- Back wall of the dry room for the electronics in a prosthetic knee. 600 a year.
- Datum: the lower of three M3 holes in the frame's flat front seat. The other two are 151.5 higher, 23.5 to each side.
- Front: a foam gasket, 3.4 wide on a 35 × 113 middle line, 39.5 to 152.5 up, squeezed by the cover's rib.
- Circuit board on four M2.5 clinch standoffs, 25 × 55 apart, centred 96 up.
- Six leads in oval grommets for 5.5 × 12 slots: 48.5 up at -10, -0.5 and 10; 143.5 up at -11.4, -1.9 and 9.5.
- A 9 mm sound vent, 78 up; a 2.9 tapping screw into the cover, 20 up.
- Behind: frame walls 24 to each side, and a moving cylinder, 37 across, 3.8 behind at its nearest.
- A hanging cable is clipped 22 left and 103 up, on a face that looks inward.

The gasket pushes along the whole plate, but the frame holds it by three screws at the ends. A plain sheet would bow and open the seal in the middle. I cut it by laser from 1.5 mm 5052-H32, and fold both long edges back by 7 mm over a length of 60. This alloy takes the fold, with an inside radius of one thickness.

The folds reach 23.3 mm from the middle, inside the frame's walls, and keep clear at the cylinder's flanks. The left one also gives the hanging cable its inward face, so no bracket is needed.

Along the gasket the plate is 40 mm wide, 0.8 more than the gasket on each side. It widens to 54 at the upper screws and narrows to 12 at the lower one.

The other openings are cut in the same pass. The standoffs are blind and close their 4.2 mm holes, so the room stays tight.

The part in CadQuery (millimetres):

```python
"""Board plate, drawn flat: x runs to the right and y up, so the heights that the comments call z are y here.
The brief's datum, the lower M3 hole, is at (0, 52). The back face is z = 0, and the gasket lies on the face at z = 1.5."""

import cadquery as cq

SHIN_SCREWS = [(0, 72)]  # x, z: from behind, through the board plate
PLATE_T = 1.5
STANDOFF_D = 4.2
GROMMET_W = 5.5
GROMMET_L = 12
PLATE = [(6, 48), (6, 67), (18, 79), (20, 92), (20, 192), (27, 199), (27, 207.5)]  # x, z
FOLD_X, FOLD_H, FOLD_L, FOLD_Z = 20.3, 7, 60, 140  # the plate's folded edges keep it flat against the gasket
MEMBRANE_HOLE = 4
MEMBRANE_Z = 130
PLATE_SCREWS = [(0, 52), (-23.5, 203.5), (23.5, 203.5)]
BOARD_Z = 148
BOARD_SCREWS = [(x, y) for x in (-12.5, 12.5) for y in (-27.5, 27.5)]
SOCKETS = {"thigh": (-11.4, 1, 4), "angle": (-1.9, 1, 4), "motor": (9.5, 1, 7), "charge": (-10, -1, 2), "gauges": (-0.5, -1, 6), "battery": (10, -1, 3)}  # x, end of the board, ways
GROMMET_Y = 47.5


def grommet_places():
    return [(x, BOARD_Z + end * GROMMET_Y) for x, end, _ in SOCKETS.values()]


def standoff_places():
    return [(x, BOARD_Z + y) for x, y in BOARD_SCREWS]


def plate_flat(reach):
    """The flat of the board plate, with the two tabs that are folded carried out to reach."""
    flat = (
        cq.Workplane("XY")
        .polyline(PLATE + [(-x, z) for x, z in reversed(PLATE)])
        .close()
        .extrude(PLATE_T)
        .edges("|Z")
        .fillet(PLATE_T)
    )
    tabs = cq.Workplane("XY", origin=(0, FOLD_Z, 0)).rect(2 * reach, FOLD_L).extrude(PLATE_T)
    flat = flat.union(tabs)
    for places, d in ((PLATE_SCREWS, 3.4), (SHIN_SCREWS, 3.2), (standoff_places(), STANDOFF_D), ([(0, MEMBRANE_Z)], MEMBRANE_HOLE)):
        flat = flat.cut(cq.Workplane("XY").pushPoints(places).circle(d / 2).extrude(PLATE_T))
    grommets = cq.Workplane("XY").pushPoints(grommet_places()).slot2D(GROMMET_L, GROMMET_W, 90).extrude(PLATE_T)
    return flat.cut(grommets)


# folded to an inside radius of one thickness
fold = (
    cq.Workplane("XZ", origin=(0, FOLD_Z, 0))
    .moveTo(FOLD_X - PLATE_T, 0)
    .lineTo(FOLD_X, 0)
    .tangentArcPoint((PLATE_T, -PLATE_T))
    .lineTo(FOLD_X + PLATE_T, -FOLD_H)
    .lineTo(FOLD_X + 2 * PLATE_T, -FOLD_H)
    .lineTo(FOLD_X + 2 * PLATE_T, -PLATE_T)
    .tangentArcPoint((-2 * PLATE_T, 2 * PLATE_T))
    .lineTo(FOLD_X - PLATE_T, PLATE_T)
    .close()
    .extrude(FOLD_L / 2, both=True)
)

plate = plate_flat(FOLD_X).union(fold).union(fold.mirror("YZ"))

result = plate
```
